A conveyor boom is propped by rollers that run along the underside of its two side channels. For work, a 25 mm pin is pushed across the boom just behind the rollers, and they rest against it. Design the part on each channel that holds this pin; 600 are needed a year.

Measure from the channel's underside and from the first pin place. The pin's axis lies 25 mm below the channel, and places are needed every 40 mm up to 1,320 mm, with one more at 1,400 mm to stow the pin. The part fixes to the inner face of the channel's upright web, and the roller's end runs 2 mm outside that face. Two stop blocks for the roller, 25 mm wide and 40 mm high, stand under the channel just outside that face: one from 155 to 125 mm before the first pin place, the other from 1,339 to 1,369 mm past it. The part is welded to both. Two 6 mm pegs stand 18 mm out from the pin's axis and must pass when turned upward, but not when turned down. If one roller takes all the load, the pin presses on this part with 12 kN along the boom. It works outdoors.

The pin needs 35 places in a straight row, and the roller leaves no room outside the web, so a flat plate on the inner face does the job. I laser-cut it from 6 mm S235: one cut gives the outline and all the holes at true pitch, with no drilling. The row has 36 holes, but a stop block covers the one at 1,360 mm, which takes no pin. The plate starts 125 mm before the first hole, where it meets the other block's edge.

It is 60 mm high. The upper 14 mm lap the web for the weld, and 46 mm hang below. Holes of 25.5 mm let the pin slide in by hand. A notch 8 mm wide reaches 20 mm above each hole's centre, so the pegs pass only when they point up.

Between holes 14.5 mm of steel remain. If one roller takes all, the pin bears on the plate with 12,000 / (25 × 6) = 80 MPa, and shears the steel ahead of it along two lines with 12,000 / (2 × 14.5 × 6) = 69 MPa. Corners are rounded to 8 mm.

The model, in FreeCAD:

```python
"""Lock rail."""

import math

import FreeCAD as App
import Part
from FreeCAD import Vector

HIGHEST_ROLLER_Y = 6450
LOCK_PIN_Z = -25
LOCK_HOLE = 25.5
LOCK_NOTCH_W = 8
LOCK_NOTCH_REACH = 20
LOCK_YS = [HIGHEST_ROLLER_Y + 90 + 40 * k for k in range(36)]
LOCK_RAIL_T, LOCK_RAIL_LAP, LOCK_RAIL_DROP, LOCK_RAIL_ENDS = 6, 14, 46, (125, 30)  # ends: past the first hole, to meet a roller stop's edge, and past the last


def keyhole():
    r = 2
    x, top = LOCK_NOTCH_W / 2, LOCK_NOTCH_REACH
    y = math.sqrt((LOCK_HOLE / 2) ** 2 - x ** 2)  # where the notch meets the hole
    d = r * (1 - math.sqrt(0.5))
    z = -1
    a, b = Vector(x, y, z), Vector(x, top - r, z)
    c, e = Vector(x - r, top, z), Vector(r - x, top, z)
    f, g = Vector(-x, top - r, z), Vector(-x, y, z)
    outline = Part.Wire([
        Part.LineSegment(a, b).toShape(),
        Part.Arc(b, Vector(x - d, top - d, z), c).toShape(),
        Part.LineSegment(c, e).toShape(),
        Part.Arc(e, Vector(d - x, top - d, z), f).toShape(),
        Part.LineSegment(f, g).toShape(),
        Part.Arc(g, Vector(0, -LOCK_HOLE / 2, z), a).toShape(),
    ])
    return Part.Face(outline).extrude(Vector(0, 0, LOCK_RAIL_T + 2))


rail = Part.makeBox(
    LOCK_YS[-1] - LOCK_YS[0] + sum(LOCK_RAIL_ENDS),
    LOCK_RAIL_DROP + LOCK_RAIL_LAP,
    LOCK_RAIL_T,
    Vector(-LOCK_RAIL_ENDS[0], -LOCK_RAIL_DROP, 0),
)
rail = rail.makeFillet(8, [e for e in rail.Edges if e.BoundBox.ZLength > LOCK_RAIL_T / 2])
hole = keyhole()
rail = rail.cut([hole.translated(Vector(y - LOCK_YS[0], LOCK_PIN_Z, 0)) for y in LOCK_YS])

result = rail
Part.show(result)
```
